At the back of an oil cooler core, two ducts must be shut against 10 bar of oil, and 15 bar at proof. With the duct's centre on the rear tube's outer face as datum, the tube has a 30 mm hole with a flat land out to 18.1 mm radius. Its 0.6 mm stainless 304 wall has no inner support from the duct to 24 mm toward the core's middle. A 5.94 mm tie pin stands on the axis, with full diameter to 2.5 mm behind the face and its tip at 3.5 mm once the core is brazed; it must take the thrust of 1.2 kN, or 1.8 kN at proof. During furnace brazing the tubes sink 1 mm while the pin stays put. Bolts 35.5 mm to either side each need a clear circle 25 mm across, and there is 10 mm of room behind. The yearly need is 40,000.

The pin ends only 3.5 mm behind the tube, so a flat 4 mm cap would not be filled by it. I press a 3 mm recess into a 4 mm blank of 304, which brings the reamed 6 mm hole down to the pin's full shank. Before the stack sinks, 0.5 mm of that shank still shows above the recess floor.

The cap slides down the pin and is brazed where it rests. The joint is π x 6 x 4 = 75 mm², so 1.8 kN gives 24 MPa in shear. The recess also holds a ring of copper wire for this joint, and its raised side centres the cap in the 30 mm hole.

A 19 mm nose covers the land and clears the bolts. Toward the core's middle the plate widens and runs 34 mm, which backs the unsupported wall and reaches 10 mm past it.

The model, in FreeCAD:

```python
"""Rear cap. Shuts a duct and backs the rear tube's unsupported wall. Its recess pilots in the duct, and holds the copper ring for the pin.

The origin is on the duct's axis at the cap's back, 4 mm behind the tube's face; z rises into the duct, and -x points to the core's middle."""

from math import cos, radians, sin, tan
import FreeCAD as App
import Part
from FreeCAD import Vector

CAP_PLATE, CAP_R, CAP_L, CAP_TAPER, CAP_CORNER_R = 4, 19, 34, 12, 6
RECESS_D, RECESS_DEPTH, RECESS_ANGLE, RECESS_BEND_R = 16, 3, 35, 4
PIN_HOLE_D = 6


def cap_outline():
    x, y = CAP_R * sin(radians(CAP_TAPER)), CAP_R * cos(radians(CAP_TAPER))
    heel = y + (CAP_L + x) * tan(radians(CAP_TAPER))
    nose = Part.Arc(Vector(x, -y, 0), Vector(CAP_R, 0, 0), Vector(x, y, 0)).toShape()
    sides = Part.makePolygon([
        Vector(x, y, 0),
        Vector(-CAP_L, heel, 0),
        Vector(-CAP_L, -heel, 0),
        Vector(x, -y, 0),
    ])
    return Part.Face(Part.Wire([nose] + sides.Edges))


def bend(x, z, radius, side):
    """The arc that rounds a section's corner at (x, z); side is 1 at the recess's top, -1 at its foot."""
    angle = radians(RECESS_ANGLE)
    setback = radius * tan(angle / 2)
    flat = Vector(x - side * setback, 0, z)
    centre = flat - Vector(0, 0, side * radius)
    middle = centre + Vector(sin(angle / 2), 0, cos(angle / 2)) * (side * radius)
    slope = centre + Vector(sin(angle), 0, cos(angle)) * (side * radius)
    return flat, middle, slope


def cap_form(skin):
    """What lies behind the cap's back (skin 0) or its seat (skin CAP_PLATE)."""
    top = RECESS_D / 2 + skin * tan(radians(RECESS_ANGLE / 2))
    foot = top + RECESS_DEPTH / tan(radians(RECESS_ANGLE))
    edge = 2 * CAP_L
    top_flat, top_middle, top_slope = bend(top, skin + RECESS_DEPTH, RECESS_BEND_R + skin, 1)
    foot_flat, foot_middle, foot_slope = bend(foot, skin, RECESS_BEND_R + CAP_PLATE - skin, -1)
    outside = Part.makePolygon([
        top_flat,
        Vector(0, 0, skin + RECESS_DEPTH),
        Vector(0, 0, -CAP_PLATE),
        Vector(edge, 0, -CAP_PLATE),
        Vector(edge, 0, skin),
        foot_flat,
    ])
    section = Part.Wire(outside.Edges + [
        Part.Arc(foot_flat, foot_middle, foot_slope).toShape(),
        Part.LineSegment(foot_slope, top_slope).toShape(),
        Part.Arc(top_slope, top_middle, top_flat).toShape(),
    ])
    return Part.Face(section).revolve(Vector(0, 0, 0), Vector(0, 0, 1), 360)


seat, back, outline = cap_form(CAP_PLATE), cap_form(0), cap_outline()
cap = outline.extrude(Vector(0, 0, CAP_PLATE + RECESS_DEPTH))
corners = [
    e for e in cap.Edges
    if e.BoundBox.XMax < -CAP_L + 0.01 and e.BoundBox.YLength < 0.01
]
cap = cap.makeFillet(CAP_CORNER_R, corners)
cap = cap.common(seat).cut(back)
cap = cap.cut(Part.makeCylinder(PIN_HOLE_D / 2, CAP_PLATE + RECESS_DEPTH))

result = cap
Part.show(result)
```
